A signal tower has to stand beside the control cabinet of a driverless truck, where people can see it from all sides.

Datum: the cabinet's end face is y = 0, outward positive; its roof is z = 0; x runs along the face from the tower's axis.

- The tower weighs 150 g, has an 80 mm foot and an M22 neck with a nut below. Its axis is at y = 57, its foot at z = 0.
- The cabinet wall is 2 mm sheet with two 5.5 mm holes at x = ±28, z = -30. Screws can only be driven from inside.
- The tower's lead enters the cabinet at x = 0, z = -57, through a grommet 15.5 mm across, which must stay free.
- Indoor use, vibration from driving.
- One per truck, 150 a year.

The load is tiny; what matters is holding the neck in place and being screwed on from the wrong side. One laser-cut strip of 3 mm DC01 with a single bend does both, needs no tooling, and is painted.

The shelf's top is level with the roof and runs 107 mm out, 90 mm wide. The tower's foot reaches y = 97, so it rests fully on the shelf. A 22.3 mm hole takes the neck, with room for its nut underneath.

The leg hangs 44 mm down the cabinet's face. It stops about 5 mm above the lead's grommet. As the screws come from inside, the nuts must hold themselves: two clinch nuts M5 are pressed into 6.4 mm holes in the leg, in line with the cabinet's own holes. The inside bend radius is 3 mm, equal to the sheet.

The part in CadQuery (millimetres):

```python
"""Tower bracket, in the truck's coordinates: the cabinet's end face is y = 398, its roof z = 1882, the tower's axis x = 305."""

import cadquery as cq

SIDES = (-1, 1)  # of the tower's axis, along x
CLINCH = {4: 5.4, 5: 6.4}  # holes for self-clinching nuts
CAB_Y = 398
CAB_Z = (1526, 1882)
TOWER_AT = (305, 455)
TOWER_SCREWS = [(TOWER_AT[0] + s * 28, 1852) for s in SIDES]

x, y = TOWER_AT
thickness, radius = 3, 3

result = (
    cq.Workplane("YZ", origin=(x - 45, 0, 0))
    .polyline([
        (y + 50, CAB_Z[1]),
        (CAB_Y, CAB_Z[1]),
        (CAB_Y, 1838),
        (CAB_Y + thickness, 1838),
        (CAB_Y + thickness, CAB_Z[1] - thickness),
        (y + 50, CAB_Z[1] - thickness),
    ])
    .close()
    .extrude(90)
    .faces("<Y").edges(">Z").fillet(radius + thickness)
    .edges(cq.selectors.NearestToPointSelector((x, CAB_Y + thickness, CAB_Z[1] - thickness)))
    .fillet(radius)
    .faces(">Z").workplane(origin=(x, y, CAB_Z[1])).hole(22.3, thickness)
    .faces("<Y").workplane(origin=(0, CAB_Y, 0))
    .pushPoints(TOWER_SCREWS).hole(CLINCH[5], thickness)
)
```
